Halfway along each side arm of a spraying drone, a nozzle hangs under the tube from this part; two per aircraft, 300 a year. It lies against two tube clamps, each 7 mm wide along the tube and 48 mm across it, centred 16 mm either side of the datum, with screws 20 mm either side of the tube's axis that pass through in M3 clearance, and the clamps hold it 4 mm below the tube. The nozzle's axis is 7 mm outboard of the datum, its top has an M5 thread 10 mm deep, and its 46 g can pull with about 5 N in a hard landing, amid constant chemical drips.

With only 5 N to hold, the fit round the nozzle's screw matters more than strength. The screw goes down through the plate between the clamps, where there is 25 mm of length and 4 mm of height under the tube. An M5 button head is 9.5 mm across and 2.75 mm high. It clears the outboard clamp by 0.75 mm and the tube by 1.25 mm, so the nozzle can sit where it is asked.

The plate is a 50 mm square of 3 mm 7075-T6, laser-cut, tumbled and anodised. It covers both clamps fully. At 3 mm an M5 × 10 screw still has 7 mm of thread in the nozzle.

The four clamp holes are 3.4 mm on a 32 × 40 mm grid, and the nozzle's is 5.5 mm. Rounded corners of 2 mm keep the hose and hands from sharp points.

The model, in CadQuery:

```python
"""Nozzle plate."""

import cadquery as cq

CLEAR = {3: 3.4, 4: 4.5, 5: 5.5}
THICK_SHEET = 3
TUBE_D = 30
CLAMP_SCREW_OUT = 5
MOTOR_PLATE_W = 50
NOZZLE_CLAMPS, MID_NOZZLE_R = (862, 894), 885  # along the arm, from the aircraft's centre
CLAMP_SCREW = TUBE_D / 2 + CLAMP_SCREW_OUT
NOZZLE_PLATE_R, NOZZLE_CLAMP_PITCH = sum(NOZZLE_CLAMPS) / 2, NOZZLE_CLAMPS[1] - NOZZLE_CLAMPS[0]

plate = (
    cq.Workplane("XY")
    .box(NOZZLE_CLAMP_PITCH + 18, MOTOR_PLATE_W, THICK_SHEET, centered=(True, True, False))
    .edges("|Z")
    .fillet(2)
)
plate = (
    plate.faces(">Z")
    .workplane(origin=(0, 0, THICK_SHEET))
    .rarray(NOZZLE_CLAMP_PITCH, 2 * CLAMP_SCREW, 2, 2)
    .hole(CLEAR[3])
)
plate = (
    plate.faces(">Z")
    .workplane(origin=(0, 0, THICK_SHEET))
    .pushPoints([(MID_NOZZLE_R - NOZZLE_PLATE_R, 0)])
    .hole(CLEAR[5])
)

result = plate
```
